An opening in the belly of a spraying drone gives access to its power electronics. A flat cover closes it from below, and this seal goes between cover and belly plate. All positions are from the opening's centre.

- The opening is an octagon, 136 mm across flats, with 6 mm corner radii.
- The cover is an octagon turned the same way, 157 mm across flats, also with 6 mm radii. The seal must not stick out beyond it.
- Eight M3 screws hold the cover at radius 80, one at each corner. Each passes through a loose nylon spacer, 6 mm outside and 2 mm high, which sets the gap. The screws go with medium thread locker into clinch nuts in the belly plate, which are open to the inside.
- The spacers must not fall out when the cover is taken down.
- Crop spray and daily hosing reach the joint from outside.
- The cover is opened for repairs and closed again.
- Quantity: 200 a year.

The spacers fix the gap at 2 mm, so the seal has to press well at that height whatever the screws' torque. I take 3 mm closed-cell foam, which is squeezed by a third. Closed cells don't soak up the spray.

The gasket fills the whole land between the opening and the cover's edge, 10.5 mm wide along the flats. A narrower strip would seal less surely and be harder to place, while this one lines up with the cover's own outline. It is self-adhesive and stays on the cover.

Each screw has a 6 mm hole, the spacer's own diameter, so the foam holds the spacers captive while the cover is off. At the corners about 4 mm of foam remains between a hole and the opening, so water that creeps in along a screw and spreads sideways still meets a seal. The foam can't stop water that climbs the thread through the open nut. There the thread locker seals, so it must be renewed each time the cover is closed.

The outline is laser cut from sheet, which needs no cutting die at this volume.

The model, in OpenSCAD:

```openscad
// Cover gasket.
// Its holes keep the spacers captive.

$fn = 96;

GASKET_T = 3;
SPACER_D = 6;
ARMS = 8;
HATCH_AF = 136;
COVER_AF = 157;
COVER_BOLT_R = 80;

module at_cover_bolts() {
    for (k = [0 : ARMS - 1])
        rotate(360 / ARMS * k)
            translate([COVER_BOLT_R, 0])
                children();
}

module rounded_octagon(across, corner = 6) {
    offset(r = corner)
        circle(r = (across / 2 - corner) / cos(180 / ARMS), $fn = ARMS);
}

module cover_gasket() {
    linear_extrude(height = GASKET_T)
        difference() {
            rounded_octagon(COVER_AF);
            rounded_octagon(HATCH_AF);
            at_cover_bolts()
                circle(d = SPACER_D);
        }
}

cover_gasket();
```
